- Covers the open lid on top of a robot leg, and passes the warmth of the servo below to the air.
- The lid is a flat plastic disc, 42.8 mm across and 1.2 mm thick, with a 0.3 mm chamfer on its upper edge. Its opening is up to 29 mm wide.
- Datum: the lid's upper face and axis. The dome stays on the lid for good.
- Up to 20 mm of height is free above the lid.
- Heat: about 2 W at most.
- Handling loads only; every gram sits at the end of a stepping leg.
- Outdoors, dry, 0 to 35 °C.
- Ten a year.

The cover is thin aluminium: 3003 sheet, 0.4 mm, which is light and spins easily. Heat is no reason against plastic: a 1.2 mm wall of it would resist less than a tenth as much as the air outside, and it radiates better than bright metal. Ten a year justify a turned former, but not a pair of press tools.

With a polished finish the dome would pass less than a third of the 2 W. Its outside is about 19 cm², still air takes about 10 W/m²K from it, and bright metal hardly radiates: at 30 K above the air it would shed 0.0019 × 10 × 30 = 0.6 W. So it is painted white inside and out before it is glued on. White paint adds about 6 W/m²K, which brings the dome to 0.9 W in the shade. Full sun puts about 1000 W/m² on the 16 cm² that it sees from above, and white takes up about a quarter: 0.0016 × 1000 × 0.25 = 0.4 W, which leaves 0.5 W for the servo. So the dome is still 1.1 W short in the shade and 1.5 W in the sun, which must leave through the leg's own walls; they have over twice the dome's area.

The crown rises 6.6 mm inside over a 40.8 mm span. The curve stiffens the thin sheet against a thumb and stays well below the free height. At its foot the sheet turns out into a narrow flat land, which rests on the lid's outer edge and takes the glue. A skirt then drops 1 mm past that edge. It is 44.2 mm across inside, so it clears the lid by 0.7 mm all round, hides the joint and stiffens the rim. Both bends are rounded so that the sheet can follow the former.

The whole is 45 mm across and 8 mm high. It is trimmed at the skirt, tumbled and painted white, all but the glue land. The model and the sizes here are those of the bare sheet; the paint adds about 0.05 mm a side, and 0.3 g in all.

The model, in CadQuery:

```python
"""Dome, as bare sheet. It is painted white inside and out, all but the glue land."""

import math
import cadquery as cq

DOME_R, DOME_T, DOME_CROWN_R, DOME_RISE, DOME_SKIRT = 22.5, 0.4, 20.4, 6.6, 1
KNEE_R, RIM_R = 1, 0.6  # inside bend radii

crown = (DOME_CROWN_R**2 + DOME_RISE**2) / (2 * DOME_RISE)
rim = DOME_R - DOME_T
land_z = DOME_RISE - DOME_T
top = DOME_RISE + DOME_SKIRT

# Centre of the bend between crown and glue land, and its angle at the crown's centre
knee = math.sqrt((crown + KNEE_R) ** 2 - (crown - DOME_RISE + KNEE_R) ** 2)
knee_angle = math.asin(knee / (crown + KNEE_R))


def crown_point(radius, angle):
    """Point of the crown's section, at an angle from the apex."""
    return (radius * math.sin(angle), crown - radius * math.cos(angle))


result = (
    cq.Workplane("XZ")
    # inside: crown, flat glue land, rounded skirt
    .moveTo(0, 0)
    .threePointArc(crown_point(crown, knee_angle / 2), crown_point(crown, knee_angle))
    .tangentArcPoint((knee, DOME_RISE), relative=False)
    .lineTo(rim - RIM_R, DOME_RISE)
    .tangentArcPoint((rim, DOME_RISE + RIM_R), relative=False)
    .lineTo(rim, top)
    # outside, back to the apex
    .lineTo(DOME_R, top)
    .lineTo(DOME_R, DOME_RISE + RIM_R)
    .tangentArcPoint((rim - RIM_R, land_z), relative=False)
    .lineTo(knee, land_z)
    .tangentArcPoint(crown_point(crown + DOME_T, knee_angle), relative=False)
    .threePointArc(crown_point(crown + DOME_T, knee_angle / 2), (0, -DOME_T))
    .close()
    .revolve(360, (0, 0), (0, 1))
)
```
